An engine's crankshaft, turning at 3,600 rpm, has to drive a 3 kW generator at about 6,300 rpm through one XPA V-belt; the generator's pulley has a datum diameter of 80 mm. This is the pulley on the crankshaft. The shaft is 28.575 mm in diameter with a 6.35 mm square key sunk 3.5 mm into it, and the pulley is clamped between a 40 mm shoulder and a clutch hub that stand 20 mm apart. The key has round ends; it starts 2 mm from the shoulder and runs on into the clutch hub. A guard leaves a radius of 90 mm round the shaft. Dust and some moisture get in. We build 300 machines a year.

The speeds set the size: 80 × 6,300 / 3,600 = 140 mm datum diameter. The outside is then 145.5 mm, well inside the guard.

Cast iron wears well under a belt. At 27 m/s the rim speed is moderate for it. At 300 a year a flat disc does not justify a pattern, so I turn it from continuous-cast bar and broach the keyway.

The pulley is 20 mm wide, filling the space between shoulder and clutch hub, with a single 38 degree groove in the middle. It stays a solid disc, since a thinned web would add turning time to a piece this narrow.

Allowing for the generator's losses, the torque is about 9.4 N m. That puts 660 N on the key, or 16 MPa on the keyway's side, as the key's straight flank bears on 14.8 mm of the pulley's width and stands 2.85 mm out of the shaft. That is little for cast iron. The keyway has 0.3 mm of room above the key, so the bore alone centres the pulley.

The model, in build123d:

```python
"""Crank pulley."""

from math import radians, sin, tan
from build123d import *

CRANK_D = 28.575
GROOVE_PITCH, GROOVE_EDGE, GROOVE_DATUM, GROOVE_OVER, GROOVE_UNDER, GROOVE_ANGLE = 15, 10, 11, 2.75, 11, 38
CRANK_PULLEY_D = 140
KEY_CRANK = (6.35, 6.35, 3.5)
KEYWAY_PLAY = 0.3


def run(points, closed=False):
    """Lines through the points (u, v) or (u, v, corner radius), with their corners rounded."""
    spots, ends, edges = [Vector(p[0], p[1]) for p in points], [], []
    for k, (spot, point) in enumerate(zip(spots, points)):
        if len(point) < 3 or not point[2] or not closed and k in (0, len(points) - 1):
            ends.append((spot, None, spot))
            continue
        back, on = (spots[k - 1] - spot).normalized(), (spots[(k + 1) % len(spots)] - spot).normalized()
        half = radians(back.get_angle(on)) / 2
        reach = point[2] / tan(half)
        ends.append((spot + back * reach, spot + (back + on).normalized() * (point[2] / sin(half) - point[2]), spot + on * reach))
    for k, (start, middle, end) in enumerate(ends):
        if middle is not None:
            edges.append(Edge.make_three_point_arc(start, middle, end))
        following = ends[(k + 1) % len(ends)][0]
        if (closed or k < len(ends) - 1) and (following - end).length > 1e-6:
            edges.append(Edge.make_line(end, following))
    return Wire(edges)


def outline(points):
    return Face(run(points, closed=True))


def block(xs, ys, zs, mode=Mode.ADD):
    with Locations((sum(xs) / 2, sum(ys) / 2, sum(zs) / 2)):
        Box(abs(xs[1] - xs[0]), abs(ys[1] - ys[0]), abs(zs[1] - zs[0]), mode=mode)


def stepped(start, *steps, lead=(0.5, 0.5)):
    """Profile (r, z) of diameters that follow one another, each (d, to z), with a chamfer at both ends; a bore's chamfers are negative."""
    points = [(d / 2, z) for (d, to), z0 in zip(steps, (start, *(s[1] for s in steps))) for z in (z0, to)]
    (r0, z0), (r1, z1) = points[0], points[-1]
    first = [(r0 - lead[0], z0), (r0, z0 + abs(lead[0]))] if lead[0] else [(r0, z0)]
    last = [(r1, z1 - abs(lead[1])), (r1 - lead[1], z1)] if lead[1] else [(r1, z1)]
    return first + points[1:-1] + last


def turned(outside, inside=None):
    """Half section of a turned piece, to be revolved about z."""
    return Plane.XZ * outline([*outside, *reversed(inside or [(0, outside[0][1]), (0, outside[-1][1])])])


def keyway_top(d, key):
    return d / 2 - key[2] + key[1] + KEYWAY_PLAY


def hub_keyway(d, key, zs):
    block((0, keyway_top(d, key)), (-key[0] / 2, key[0] / 2), zs, Mode.SUBTRACT)


def groove_width(over):
    """Width of a V-groove at a height over its datum line."""
    return GROOVE_DATUM + 2 * over * tan(radians(GROOVE_ANGLE / 2))


def groove_middles(count):
    return [GROOVE_EDGE + k * GROOVE_PITCH for k in range(count)]


def grooved(d, count):
    """The rim of a V-pulley, from z = 0."""
    flanks = ((-1, GROOVE_OVER), (-1, -GROOVE_UNDER), (1, -GROOVE_UNDER), (1, GROOVE_OVER))
    grooves = [(d / 2 + over, z + way * groove_width(over) / 2) for z in groove_middles(count) for way, over in flanks]
    rim = stepped(0, (d + 2 * GROOVE_OVER, groove_middles(count)[-1] + GROOVE_EDGE))
    return rim[:2] + grooves + rim[2:]


CRANK_PULLEY_BORE = stepped(0, (CRANK_D, 2 * GROOVE_EDGE), lead=(-0.5, -0.5))

with BuildPart() as pulley:
    revolve(turned(grooved(CRANK_PULLEY_D, 1), CRANK_PULLEY_BORE), Axis.Z)
    hub_keyway(CRANK_D, KEY_CRANK, (0, 2 * GROOVE_EDGE))

result = pulley.part
```
